We need a hanger that holds one end of a payload rail under the hub of a camera quadcopter. Take the flat underside of the hub plate as datum. The rail is a 12 mm tube running level, with its axis 20.5 mm below. It sits in a bought rubber grommet made for a 16 mm hole in a 2.5 mm panel, with flanges 21 mm across. The hub plate is 1.5 mm thick and may be drilled where you like. A battery pack slides in lengthwise past the hanger, its flank 13 mm inboard of the rail's axis.

Four hangers share 6.2 kg of packs, gimbal and camera. In a 3 g landing that is 46 N each, downward. Use is outdoors and dry. Four per craft, 400 a year.

The grommet wants a 2.5 mm panel standing across the rail, and the hub wants a flat face. One bent strip of 2.5 mm sheet gives both, with no tooling, where a milled angle would waste most of its block. 5052 takes the bend, here with a 2.5 mm inner radius.

The strip is 22 mm wide, 11 each side of the rail, so it clears the pack by 2 mm. It leaves 3 mm of metal beside the 16 mm hole. The grommet's flange ends 5 mm clear of the bend, so it lies flat.

The 18 mm flange takes two M3 screws, 12 mm apart. They stand 11.25 mm from the middle of the web, so 46 N bends the flange by 518 N mm. Across the two holes 15.2 mm of width remains, which gives 33 MPa, far below the yield of this sheet.

The part in FreeCAD (millimetres):

```python
"""Rail hanger, drawn upside down: z = 0 is the hub plate's underside, and +z points down from it. An angle: the flange lies on z = 0 toward -y, and the web, with the grommet's hole, rises at y = 0."""

import math

import FreeCAD as App
import Part
from FreeCAD import Vector

HUB_T = 1.5
M3_CLEAR = 3.4
BOOM_Z = 460
HUB_GAP = 36
HUB_FLOOR = BOOM_Z - HUB_GAP / 2
HUB_BOTTOM = HUB_FLOOR - HUB_T
RAIL_Z = 420
HANGER_W = 22
HANGER_FLANGE = 18
HANGER_T = 2.5
HANGER_BEND = 2.5
HANGER_SCREW = (6, 12.5)
GROMMET_HOLE = 16
Y = Vector(0, 1, 0)

HANGER_DROP = HUB_BOTTOM - RAIL_Z

t = HANGER_T
r = HANGER_BEND + t


def at(y, z):
    """A point of the side profile, on the hanger's -x side."""
    return Vector(-HANGER_W / 2, y, z)


def bend(radius):
    """The middle of the bend's arc of that radius."""
    d = radius * math.sqrt(0.5)
    return at(-r + d, r - d)


side = Part.Wire([
    Part.Arc(at(-r, 0), bend(r), at(0, r)).toShape(),
    Part.LineSegment(at(0, r), at(0, HANGER_DROP)).toShape(),
    Part.LineSegment(at(0, HANGER_DROP), at(-t, HANGER_DROP)).toShape(),
    Part.LineSegment(at(-t, HANGER_DROP), at(-t, r)).toShape(),
    Part.Arc(at(-t, r), bend(HANGER_BEND), at(-r, t)).toShape(),
    Part.LineSegment(at(-r, t), at(-HANGER_FLANGE, t)).toShape(),
    Part.LineSegment(at(-HANGER_FLANGE, t), at(-HANGER_FLANGE, 0)).toShape(),
    Part.LineSegment(at(-HANGER_FLANGE, 0), at(-r, 0)).toShape(),
])
hanger = Part.Face(side).extrude(Vector(HANGER_W, 0, 0))

# The web's round end
left = Vector(-HANGER_W / 2, 0, HANGER_DROP)
top = Vector(0, 0, HANGER_DROP + HANGER_W / 2)
right = Vector(HANGER_W / 2, 0, HANGER_DROP)
end = Part.Wire([
    Part.Arc(left, top, right).toShape(),
    Part.LineSegment(right, left).toShape(),
])
hanger = hanger.fuse(Part.Face(end).extrude(Y * -t)).removeSplitter()

holes = [Part.makeCylinder(GROMMET_HOLE / 2, t + 2, Vector(0, -t - 1, HANGER_DROP), Y)]
for s in (1, -1):
    holes.append(Part.makeCylinder(M3_CLEAR / 2, t + 2, Vector(s * HANGER_SCREW[0], -HANGER_SCREW[1], -1)))
hanger = hanger.cut(holes)

result = hanger
Part.show(result)
```
